The floor of a benchtop oven's cabinet ties the front frame, two cross rails and the outer covers together; 1,000 are needed a year, for indoor use. From its front edge and centreline, it is 458 mm deep and fits a wrapper 708.6 mm wide inside; 702 mm long rails lie across it at 37 and 413 mm, M5 foot screws pass at 27 and 403 mm, 309.5 mm either side, and M5 chamber screws at 412 mm, 10 mm left and 150 mm right. The wrapper's 4.2 mm tapping screws bite into each side at 98 and 338 mm, 10 mm above the underside, the rear cover's pass up through the floor at 448 mm, central and 300 mm either side, the frame's and cover's own flanges occupy the first and last 16 mm, and each foot pushes up to 500 N into the rail above it.

The rails carry the weight between the feet, so the floor only has to locate things and close the cabinet. Sheet steel 1.2 mm thick, cut by laser, folded and powder coated, is enough.

The wrapper's screws need something upright to bite into, so I fold a 16 mm flange up along each side. That leaves 6 mm of metal above the screw centres. The flanges are 424 mm long and stop 17 mm short of each end, which clears the 16 mm flanges of frame and cover by 1 mm. Front and rear edges stay flat, so those parts lie directly on the floor.

Holes follow the screws: 3.2 mm pilots where the wrapper's screws cut their thread, 4.8 mm where the cover's pass through, and 6.5 mm for the M5 screws, which leaves play for the welded rails.

The part in build123d (millimetres):

```python
"""Base, drawn upside down: the origin is the middle of the underside, y points to the front edge and z down."""

from build123d import *

WIDTH, HEIGHT, FOOT_H = 711, 511, 30
FRAME_Y, REAR_Y = 62, 520  # front frame and rear cover, behind the door's face
T, LAP = 1.2, 16  # sheet and flanges
CX, CZ = 425.5, FOOT_H + HEIGHT / 2  # middle of door and chamber
FOOT_INSET = 46
CHANNEL_T = 3  # rails and stiffeners
RAIL_YS = (99, 475)
RAIL_HOLE_D = 6
PILOT = 3.2
CLEAR = 4.8
ROOM_D = 362
WALL = 3
MOUTH_Y = 54
BACK_Y = MOUTH_Y + ROOM_D + WALL
PAD_T = 2
RIB_H = 40
RIB_XS = (-80, 80)
LEG_HEEL = 15
CUT = Mode.SUBTRACT
BELOW = (Align.CENTER, Align.CENTER, Align.MAX)
FLIP = Rot(180, 0, 0)
FRONT, RIGHT, REAR, LEFT = (Rot(0, 0, a) * Rot(90, 0, 0) for a in (0, 90, 180, 270))  # a piece's z looks that way, its y up
BASE_AT = Pos(WIDTH / 2, (FRAME_Y + REAR_Y) / 2, FOOT_H) * FLIP
FEET_AT = [Pos(x, y - 10, 0) for y in RAIL_YS for x in (FOOT_INSET, WIDTH - FOOT_INSET)]
LEGS_AT = [Pos(CX + x, BACK_Y + RIB_H + LEG_HEEL, FOOT_H + T + CHANNEL_T + PAD_T) * FLIP for x in RIB_XS]
WRAPPER_SCREWS, COVER_SCREWS = ([Pos(x, y, z) * way for x, way in ((0, LEFT), (WIDTH, RIGHT)) for y, z in places] for places in (
    [(FRAME_Y + 10, CZ - 60), (FRAME_Y + 10, CZ + 225), (160, FOOT_H + 10), (400, FOOT_H + 10)],
    [(REAR_Y - 10, CZ + z) for z in (-225, 0, 225)]))
COVER_SCREWS += [Pos(WIDTH / 2 + x, REAR_Y - 10, FOOT_H) * FLIP for x in (-300, 0, 300)]
BASE_NUTS = [at * Pos(0, 0, FOOT_H + T + CHANNEL_T) for at in FEET_AT] + [at * Pos(0, 0, -WALL) * FLIP for at in LEGS_AT]


def pierce(at, places, d):
    """Holes through the sheet that sits at 'at', where the fasteners pass."""
    with Locations([at.inverse() * place for place in places]):
        Cylinder(d / 2, 24, mode=CUT)


def flange(length, height, t=T, ears=0):
    """A square bend of radius t and its flange: the outside corner lies along y, the sheet runs to -x, the flange to -z."""
    with BuildPart() as p:
        with BuildSketch(Plane.XZ), Locations((-2 * t, -2 * t)):
            Circle(2 * t)
            Circle(t, mode=CUT)
            Rectangle(2 * t, 2 * t, align=Align.MIN, mode=Mode.INTERSECT)
        extrude(amount=length / 2, both=True)
        with Locations((-t / 2, 0, -2 * t)):
            Box(t, length + 2 * ears, height - 2 * t, align=BELOW)
    return p.part


with BuildPart() as p:
    Box(WIDTH - 6 * T, REAR_Y - FRAME_Y, T, align=BELOW)
    with PolarLocations(WIDTH / 2 - T, 2):
        add(flange(REAR_Y - FRAME_Y - 2 * LAP - 2, LAP))
    pierce(BASE_AT, WRAPPER_SCREWS, PILOT)
    pierce(BASE_AT, COVER_SCREWS, CLEAR)
    pierce(BASE_AT, BASE_NUTS, RAIL_HOLE_D + 0.5)

result = p.part
```
